Behind an upright detector stand, a counterweight runs up and down almost the full height and has to be closed off from hands and passing beds. The two posts' rear faces, 1,945 mm tall, lie in one plane and have M5 threads 164 mm either side of the centre, 290 and 880 mm above and below mid-height; measured back from that plane, the weight fills 2.5 to 87.5 mm at ±123 mm, with bolt heads out to 97.5 mm on its centre line, and its guides fill 23 to 67 mm at ±146 mm. Seen from behind, the two upper threads on the left also take the screws of the hose duct, which holds a 230 V supply; its 3 mm arms lie on the cover's flange and reach in to 155 mm from the centre. The foot plate and the cap over the head plate allow an outline 300 mm wide and 105 mm deep with 35 mm rear corners, and with two covers to a stand we need 1,200 a year.

One full-height cover would be almost 2 m long and awkward to handle alone, so I split it at mid-height. The holes are symmetrical, so one part turned over serves top and bottom. Each is 972.25 mm long, with 0.5 mm between them.

It is a channel in 1.5 mm DC01 steel, powder-coated, about 6 kg. Steel shrugs off a bed's corner better than plastic, and the weight behind it must never be reached. The channel takes the full 300 x 105 mm outline. Its side walls then clear the guides by 2.5 mm, and its back clears the weight by 16 mm and the bolt heads by 6 mm.

The two rear corners are rolled to 35 mm to match the foot. Flanges 23 mm wide lie on the posts, each with two 5.5 mm holes, so the cover comes off from behind without disturbing the column. The upper one also lies under the hose duct's arms, and its two screws there are all that hold the duct, so the duct is cut off from the mains and taken down first.

CAD program (FreeCAD, mm):

```python
"""Rear cover."""

import math
import FreeCAD as App
import Part
from FreeCAD import Vector

CLEARANCE = {2.9: 3.4, 3: 3.4, 4: 4.5, 4.2: 4.5, 5: 5.5, 6: 6.6, 8: 9, 10: 11, 12: 13.5}
SKIN_T = 1.5
POST_D = 130
STAND_D = 235
REAR_W = 300
FOOT_T = 10
POST_TOP = 1955
REAR_R = 35
POST_L = POST_TOP - FOOT_T
REAR_SCREWS = [(-POST_D - SKIN_T, side * (REAR_W / 2 + 14), z) for side in (1, -1) for z in (290, 880)]


def outline(*corners):
    """A closed face through (u, v) or (u, v, corner radius)."""
    points, stops = [Vector(c[0], c[1], 0) for c in corners], []
    for k, corner in enumerate(corners):
        here = points[k]
        if len(corner) < 3:
            stops.append((here, None, here))
            continue
        radius = corner[2]
        back = (points[k - 1] - here).normalize()
        on = (points[(k + 1) % len(points)] - here).normalize()
        half = back.getAngle(on) / 2
        leg, bulge = radius / math.tan(half), radius / math.sin(half) - radius
        stops.append((here + back * leg, here + (back + on).normalize() * bulge, here + on * leg))
    edges = []
    for (start, middle, end), following in zip(stops, stops[1:] + stops[:1]):
        if middle is not None:
            edges.append(Part.Arc(start, middle, end).toShape())
        edges.append(Part.LineSegment(end, following[0]).toShape())
    return Part.Face(Part.Wire(edges))


def make_rear_cover():
    """The upper one; the lower one is the same, turned over. The posts' rear plane lies at x = -130, with the cover behind it toward -x, and z = 0 is mid-height."""
    w, x, t = REAR_W / 2, -POST_D, SKIN_T
    outer = [(x - t, w + 23), (x - t, w, t), (-STAND_D, w, REAR_R)]
    inner = [(t - STAND_D, w - t, REAR_R - t), (x, w - t, 2 * t), (x, w + 23)]
    flip = lambda corners: [(c[0], -c[1], *c[2:]) for c in reversed(corners)]
    profile = outline(*outer, *flip(outer), *flip(inner), *inner)
    profile.translate(Vector(0, 0, 0.25))
    cover = profile.extrude(Vector(0, 0, POST_L / 2 - 0.25))
    holes = [Part.makeCylinder(CLEARANCE[5] / 2, t + 1, Vector(*at) - Vector(0.5, 0, 0), Vector(1, 0, 0)) for at in REAR_SCREWS]
    return cover.cut(holes)


result = make_rear_cover()
Part.show(result)
```
